Ninety-six O-rings lie in open glands in the top of a cylinder block, and one part must shut them in. It also hangs the whole pipetting head in the machine.

Datum: centre of the block's top face. The block is 130 x 84 mm. Glands of 6.5 mm stand on an 8 x 12 grid at 9 mm pitch, with 4 mm pistons through them that must not be touched. Two fixed 5.98 mm rods at (±60, 0) give the position. Four sliding rods of the same size pass at (±59, ±26).

The head slides in from the front on two grooved ledges. Their inner faces are at x = ±65.3 and the groove bottoms at ±70. The grooves run from z = 0 to 5.1. At the rear a 45° wedge face, on the line y + z = 45.8, presses the part down.

Pressing tips on pushes the block up with 768 N. Dropping them pulls it down with 384 N. 400 a year.

Closing the glands and carrying the head can be one plate: 139.6 x 84 x 5 mm, milled from 6061-T6. It overhangs the block by 4.8 mm on each side, and these ends are the tongues that run in the ledges. They slide at every head change, so the plate is anodised.

The upward 768 N passes from the block's top into the plate and the groove roofs, without loading a screw. The downward 384 N hangs on six M3 screws. They stand at x = 0 and ±45, y = ±38, outside the piston grid. The ledges hold the thin plate by its ends, so the outer four screws take nearly all of the load, 96 N each. Even trebled by the plate's leverage, that is far below the 2 kN that an M3 screw bears.

Piston holes of 4.5 mm leave 0.25 mm all round and still cover 1 mm of each gland's rim. The holes for the fixed rods are 6.0 mm, to locate the plate, and those for the sliding rods 6.3 mm.

A 1.2 mm chamfer on the top edges meets the 45° wedge squarely.

CAD program (FreeCAD, mm):

```python
"""Seal plate. Shuts the glands, located by the guide rods; its ends are the tongues by which the head slides into the ledges.

The block's top face, z = 0 in the brief, is at z = 362 here; x and y are the same.
"""

import FreeCAD as App
import Part
from FreeCAD import Vector

SIDES = (-1, 1)
CLEARANCE = {3: 3.4, 4: 4.5, 5: 5.5}
PITCH = 9
COLUMNS = 12
ROWS = 8
BLOCK_Z = 318
SEAL_Z = 362
SEAL_T = 5
BLOCK_D = 84
PISTON_D = 4
ROD_L = 70
ROD_D = 6
GUIDE_Z = 357
TONGUE_EDGE = 1.2

GRID = [((c - (COLUMNS - 1) / 2) * PITCH, (r - (ROWS - 1) / 2) * PITCH) for c in range(COLUMNS) for r in range(ROWS)]
PUSH_RODS = [Vector(a * 59, b * 26, BLOCK_Z) for a in SIDES for b in SIDES]
GUIDE_RODS = [Vector(s * 60, 0, GUIDE_Z) for s in SIDES]
SEAL_SCREWS = [Vector(x, s * 38, SEAL_Z) for s in SIDES for x in (-45, 0, 45)]


def block(x, y, z, r):
    """A block between limits (one number: to both sides), its upright edges rounded."""
    (x0, x1), (y0, y1), (z0, z1) = (sorted(v) if isinstance(v, tuple) else (-v, v) for v in (x, y, z))
    box = Part.makeBox(x1 - x0, y1 - y0, z1 - z0, Vector(x0, y0, z0))
    upright = [e for e in box.Edges if abs(e.CenterOfMass.z - (z0 + z1) / 2) < 0.01]
    return box.makeFillet(r, upright)


def drill(part, places, d, low, high):
    return part.cut([Part.makeCylinder(d / 2, high - low, p + Vector(0, 0, low)) for p in places])


def channels(z):
    return [Vector(x, y, z) for x, y in GRID]


def top_edges(part, z):
    return [e for e in part.Edges if abs(e.CenterOfMass.z - z) < 0.01]


plate = block(69.8, BLOCK_D / 2, (SEAL_Z, SEAL_Z + SEAL_T), 2)
plate = plate.makeChamfer(TONGUE_EDGE, top_edges(plate, SEAL_Z + SEAL_T))
plate = drill(plate, channels(SEAL_Z), PISTON_D + 0.5, 0, SEAL_T)
plate = drill(plate, PUSH_RODS, ROD_D + 0.3, 0, ROD_L)
plate = drill(plate, GUIDE_RODS, ROD_D, 0, ROD_L)
plate = drill(plate, SEAL_SCREWS, CLEARANCE[3], 0, SEAL_T)

result = plate
Part.show(result)
```
